- Cover of a small FPV quadcopter. It carries the camera and video antenna and protects the electronics in crashes.
- Datum: frame plate's top face, z = 0, at the centre of the electronics; y towards the tail.
- Front fixing: M2 thread-forming screws rise through the plate at (±11.4, −26.2) to z = 4.
- Rear fixing: bears at z = 20 on a bracket at (±9, 20.5), with M2 screws from above.
- Camera: 14 mm wide, M2 threads in both sides on a tilt axis at y = −31.4, z = 13. Its 12 mm lens barrel ends 11.2 mm ahead of the axis. Must set and hold from level to 40° up.
- Antenna: 5 mm sleeve along y, axis at z = 23.7, from y = 5 back; a small cable tie holds it.
- Boards: 26 mm square, the lowest up to 30.4 mm wide and reaching y = 24.8; screw ends to z = 21 at (±10, ±10). They need air, and a button at (−10.8, 5.3) must stay in reach.
- Propeller tips sweep to x = ±17.3 at y = ±35.4, above z = 12.
- A hand pushes down with 50 N at mid-length. 5,000 a year.

Crashes and a 50 N hand call for a tough shell, so I mould it in polycarbonate with a 1.1 mm wall. Cavity and core form nearly everything; two slides make the camera's screw holes.

Over the boards it shrinks to an arched spine about 12 mm wide. The sides stay open, which cools the boards and leaves the button in reach from above. The hand's push bends this spine: 50 × 47 / 4 = 590 N·mm, roughly 33 MPa, to be proved on first mouldings.

At the nose, two cheeks have pads 14.1 mm apart for the 14 mm camera. Tightening the screws draws them in, and friction holds the angle. The window's sill and brow stop the lens at 0 and 59°.

Legs spread down to two feet with 1.6 mm pilot holes, 4.4 mm deep. At the tail, 2 mm thick bosses take the screws from above. Two slots in the spine pass the cable tie, which pulls the antenna against a small pad underneath.

CAD program (CadQuery, mm):

```python
"""Canopy. Heights here are 8 mm more than in the brief: the frame plate's top face is at z = DECK."""

import math
from itertools import accumulate, pairwise
import cadquery as cq

SIDES = (1, -1)
M2_CLEAR = 2.2
M2_PILOT = 1.6
BELLY = 4.0
PLATE_T = 4.0
DECK = BELLY + PLATE_T
WALL = 1.1
CANOPY = [  # y, crown; then x and z of the shoulder, of the knee that the skirt bends round, and of the hem
    (28.5, 35.4, 3.4, 33.2, 4.5, 30.9, 13.5, 29.4), (20.5, 35.4, 3.5, 33.2, 4.6, 30.8, 13.5, 29.4), (11.0, 35.6, 3.9, 33.2, 4.9, 31.0, 11.5, 27.6),
    (4.0, 36.0, 4.3, 33.3, 5.5, 30.6, 10.5, 24.8), (-3.0, 36.5, 5.1, 33.2, 6.4, 30.2, 10.3, 23.0), (-10.0, 36.9, 6.2, 32.8, 8.2, 29.2, 11.2, 20.0),
    (-16.0, 36.9, 7.2, 31.6, 9.7, 25.5, 12.0, 13.0), (-21.0, 36.5, 7.8, 30.0, 10.0, 22.5, 12.9, 7.0), (-26.0, 35.4, 8.3, 28.0, 9.4, 20.5, 10.6, 6.5),
    (-31.4, 33.5, 8.7, 26.0, 9.1, 18.0, 9.6, 6.5), (-36.0, 31.0, 8.3, 23.5, 8.7, 16.0, 9.1, 6.5), (-39.0, 28.6, 7.5, 21.5, 7.8, 14.5, 8.1, 6.5),
    (-40.9, 25.4, 6.3, 19.0, 6.6, 13.0, 6.9, 6.5), (-42.2, 20.0, 4.4, 15.0, 4.6, 11.0, 4.9, 6.5), (-42.7, 14.5, 2.4, 12.0, 2.5, 9.0, 2.7, 6.5)]
CANOPY_FULLNESS, NOSE_LEAN = 0.66, 1.0
CANOPY_PLAN = [(20.0, -46.0, 0), (20.0, -8.0, 0), (8.0, -2.0, 0), (5.6, 8.0, 10.0), (6.8, 14.6, 10.0), (14.6, 22.7, 2.55), (6.4, 23.2, 6.0), (3.9, 24.3, 3.0)]
CANOPY_TIP = (27.3, 1.6)  # the tail's corner and its radius
CANOPY_ARCH = [(-23.2, DECK, 0), (-18.5, 23.5, 14.0), (-12.5, 29.7, 6.0), (1.0, 30.4, 60.0), (14.0, 28.5, 0), (17.0, 27.0, 0)]  # y, z and radius along the open side
FOOT_OUTLINE = [(9.0, -21.5, 0), (18.3, -26.5, 2.0), (13.5, -33.1, 2.2), (8.5, -31.5, 0)]
FOOT_H = 1.3
LEG = [  # rising from the foot: z, then its corners from the rear round to the front; the first two rows are its bevel
    (DECK + 0.6, (10.6, -20.6), (15.9, -27.0), (12.2, -31.5), (8.2, -30.9)), (DECK + 3.0, (10.3, -19.8), (15.0, -26.4), (11.6, -30.8), (8.2, -30.6)),
    (DECK + 5.5, (10.1, -19.2), (13.0, -24.4), (10.9, -29.6), (8.2, -30.2)), (DECK + 9.0, (9.9, -18.6), (11.4, -22.4), (9.9, -27.8), (8.2, -29.0)),
    (DECK + 14.0, (9.2, -18.0), (9.5, -21.0), (8.7, -25.0), (8.2, -26.0))]
FOOT_SCREW_AT, FOOT_HOLE_DEPTH = (11.4, -26.2), 4.4
TIE_Y = 11.0
TIE_SLOT_X = 2.2
TIE_SLOT_W = 1.2
TIE_SLOT_L = 2.4
TIE_SEAT = (2.0, 5.0)
WINDOW_R, WINDOW_FLARE = 6.3, 1.3
BROW = [(6.9, -46.0, 0), (6.9, -32.3, 2.2), (0.0, -30.9, 15.0)]
PIVOT = (0.0, -31.4, 21.0)
CAMERA_W = 14.0
BARREL_D = 12.0
CAMERA_SEAT, CHEEK_X, CHEEK_PAD_W, CHEEK_SPOT_D = CAMERA_W + 0.1, 8.7, 4.4, 3.9
POST_X = 9.0
POST_Y = 20.5
POST_L = 18.0
LUG_T, BOSS_T, BOSS_R = 2.0, 2.0, 2.15
BRACKET_TOP = DECK + POST_L + LUG_T
BOSS_TOP = BRACKET_TOP + BOSS_T
ANTENNA_Z = 31.7
ANTENNA_D = 5.0
DRAFT = 0.6


def rounded(workplane, corners):
    """A closed outline on the workplane through corners (x, y, radius)."""
    path = workplane
    points = [cq.Vector(x, y) for x, y, _ in corners]
    for k, (point, (_, _, radius)) in enumerate(zip(points, corners)):
        back, on = (points[k - 1] - point).normalized(), (points[(k + 1) % len(points)] - point).normalized()
        half = back.getAngle(on) / 2
        reach = radius / math.tan(half) if radius else 0
        start, end = point + back * reach, point + on * reach
        path = path.lineTo(start.x, start.y) if k else path.moveTo(start.x, start.y)
        if radius:
            middle = point + (back + on).normalized() * (radius / math.sin(half) - radius)
            path = path.threePointArc((middle.x, middle.y), (end.x, end.y))
    return path.close()


def both_sides(half):
    """The corners of a half outline, then those of its mirror image."""
    return half + [(-x, y, radius) for x, y, radius in reversed(half) if x]


def even(rows, count):
    """Rows at even steps, on curves that pass through the given ones and never overshoot them."""
    steps = [math.hypot(b[0] - a[0], max(abs(v - u) for u, v in zip(a[1:3], b[1:3]))) for a, b in pairwise(rows)]
    rates = [[(v - u) / h for u, v in zip(a, b)] for (a, b), h in zip(pairwise(rows), steps)]
    slopes = [rates[0], *([2 * p * q / (p + q) if p * q > 0 else 0 for p, q in zip(a, b)] for a, b in pairwise(rates)), rates[-1]]
    starts, out = [0, *accumulate(steps)], []
    for i in range(count):
        s = i * starts[-1] / (count - 1)
        k = min(sum(s > start for start in starts[1:]), len(steps) - 1)
        t, h = (s - starts[k]) / steps[k], steps[k]
        out.append([(1 + 2 * t) * (1 - t) ** 2 * a + t * (1 - t) ** 2 * h * p + t * t * (3 - 2 * t) * b + t * t * (t - 1) * h * q
                    for a, b, p, q in zip(rows[k], rows[k + 1], slopes[k], slopes[k + 1])])
    return out


def paired(x, y):
    return [(side * x, y) for side in SIDES]


POSTS = paired(POST_X, POST_Y)


def at_height(z):
    return cq.Workplane("XY", origin=(0, 0, z))


def canopy_arch(row):
    """Points across the canopy, from hem to hem: a skirt, the crown, the other skirt."""
    y, crown, *rest = row
    shoulder, knee, hem = (cq.Vector(x, y, z) for x, z in zip(rest[::2], rest[1::2]))
    top = cq.Vector(0, y, crown)
    corner = shoulder + (shoulder - knee) * ((crown - shoulder.z) / (shoulder.z - knee.z))
    b, c = top + (corner - top) * CANOPY_FULLNESS, shoulder + (corner - shoulder) * CANOPY_FULLNESS
    half = [top * (1 - t) ** 3 + b * (3 * t * (1 - t) ** 2) + c * (3 * t * t * (1 - t)) + shoulder * t ** 3 for t in (0, 0.2, 0.4, 0.6, 0.8, 1)]
    half += [shoulder * (1 - t) ** 2 + knee * (2 * t * (1 - t)) + hem * (t * t) for t in (0.14, 0.32, 0.53, 0.76, 1)]
    return [cq.Vector(-p.x, p.y, p.z) for p in half[:0:-1]] + half


def canopy_form(wall):
    """The canopy's outer form, or the form that lies a wall's thickness inside it, closed below the plate's top."""
    grid = [canopy_arch(row) for row in even(CANOPY, 30)]

    def around(items, k):
        return items[min(k + 1, len(items) - 1)] - items[max(k - 1, 0)]

    def normal(i, j):
        return around([arch[j] for arch in grid], i).cross(around(grid[i], j)).normalized()

    def leaning(p):
        return p + cq.Vector(0, (p.z - BOSS_TOP) * math.tan(math.radians(NOSE_LEAN)), 0)

    def under(hem):
        return leaning(cq.Vector(hem.x * 1.08, hem.y, BELLY - wall))

    arches = [[point - normal(i, j) * wall for j, point in enumerate(arch)] for i, arch in enumerate(grid)]
    for end, y in ((0, CANOPY[0][0]), (-1, CANOPY[-1][0] + wall)):
        arches[end] = [cq.Vector(p.x, y, p.z) for p in arches[end]]

    sections = []
    for arch in arches:
        points = [leaning(p) for p in arch]
        corners = [points[-1], under(arch[-1]), under(arch[0]), points[0]]
        spline = cq.Edge.makeSpline(points, parameters=list(range(len(points))))
        sections.append(cq.Wire.assembleEdges([spline, *(cq.Edge.makeLine(a, b) for a, b in pairwise(corners))]))
    return cq.Workplane(obj=cq.Solid.makeLoft(sections))


def canopy_side_opening():
    """All that lies under the canopy's lower edge, seen from the side."""
    corners = [(-60, DECK, 0), *CANOPY_ARCH, (45, CANOPY_ARCH[-1][1], 0), (45, -15, 0), (-60, -15, 0)]
    return rounded(cq.Workplane("YZ", origin=(-35, 0, 0)), corners).extrude(70)


def camera_window():
    sill_z = PIVOT[2] + WINDOW_R - BARREL_D / 2
    top = WINDOW_R + 20 * math.tan(math.radians(WINDOW_FLARE))
    x = WINDOW_R * math.cos(math.radians(WINDOW_FLARE))
    z = sill_z - WINDOW_R * math.sin(math.radians(WINDOW_FLARE))
    brow = rounded(cq.Workplane("XY"), both_sides(BROW)).extrude(45)
    return (
        cq.Workplane("XZ", origin=(0, BROW[-1][1] + 1, 0))
        .moveTo(-x, z)
        .threePointArc((0, sill_z - WINDOW_R), (x, z))
        .lineTo(top, sill_z + 20)
        .lineTo(-top, sill_z + 20)
        .close()
        .extrude(20)
        .intersect(brow)
    )


def cheek_holes(side, reach=2.0):
    """The spot face and hole for a camera screw."""
    plane = cq.Plane((side * CHEEK_X, PIVOT[1], PIVOT[2]), (0, 1, 0), (side, 0, 0))
    hole = cq.Workplane(plane).circle(M2_CLEAR / 2).extrude(-(CHEEK_X - CAMERA_W / 2))
    return cq.Workplane(plane).circle(CHEEK_SPOT_D / 2).extrude(reach).union(hole)


def canopy_outside():
    """The canopy as a solid lump, with all that is formed from above."""
    levels = [cq.Wire.makePolygon([cq.Vector(x, y, z) for x, y in corners], close=True) for z, *corners in LEG]
    foot = (
        rounded(at_height(DECK - 1), FOOT_OUTLINE)
        .extrude(FOOT_H + 1)
        .faces(">Z")
        .edges("not <X")
        .fillet(0.4)
        .union(cq.Workplane(obj=cq.Solid.makeLoft(levels[:2])))
        .union(cq.Workplane(obj=cq.Solid.makeLoft(levels[1:])))
    )
    plan = rounded(cq.Workplane("XY"), both_sides(CANOPY_PLAN + [(0, *CANOPY_TIP)])).extrude(45)
    return (
        canopy_form(0)
        .intersect(plan)
        .union(foot)
        .union(foot.mirror("YZ"))
        .cut(camera_window())
        .union(at_height(BOSS_TOP).pushPoints(POSTS).circle(BOSS_R).extrude(-BOSS_T))
        .cut(at_height(BOSS_TOP).pushPoints(POSTS).circle(BOSS_R).extrude(6))
        .cut(at_height(BOSS_TOP).pushPoints(POSTS).circle(M2_CLEAR / 2).extrude(-(BOSS_T + 0.5)))
        .cut(at_height(ANTENNA_Z).pushPoints(paired(TIE_SLOT_X, TIE_Y)).rect(TIE_SLOT_W, TIE_SLOT_L).extrude(6))
    )


def canopy_room():
    """All that is formed from below: the hollow and the open sides, less the pads for camera and antenna and the tail's bosses."""
    room = canopy_form(WALL).union(canopy_side_opening())
    flare = 14 * math.tan(math.radians(2 * DRAFT))
    pad = both_sides([(CHEEK_PAD_W / 2, -CHEEK_PAD_W / 2, CHEEK_PAD_W / 2 - 0.1), (CHEEK_PAD_W / 2 + flare, 14, 0)])
    for side in SIDES:
        seat = cq.Plane((side * CAMERA_SEAT / 2, *PIVOT[1:]), (0, side, 0), (side, 0, math.tan(math.radians(DRAFT))))
        room = room.cut(rounded(cq.Workplane(seat), pad).extrude(3))
    return (
        room
        .cut(at_height(BRACKET_TOP).pushPoints(POSTS).circle(BOSS_R + WALL).extrude(6))
        .cut(at_height(ANTENNA_Z + ANTENNA_D / 2).center(0, TIE_Y).rect(*TIE_SEAT).extrude(WALL))
        .union(at_height(DECK).pushPoints(paired(*FOOT_SCREW_AT)).circle(M2_PILOT / 2).extrude(FOOT_HOLE_DEPTH))
    )


canopy = canopy_outside().cut(canopy_room())
for side in SIDES:
    canopy = canopy.cut(cheek_holes(side))

result = canopy
```
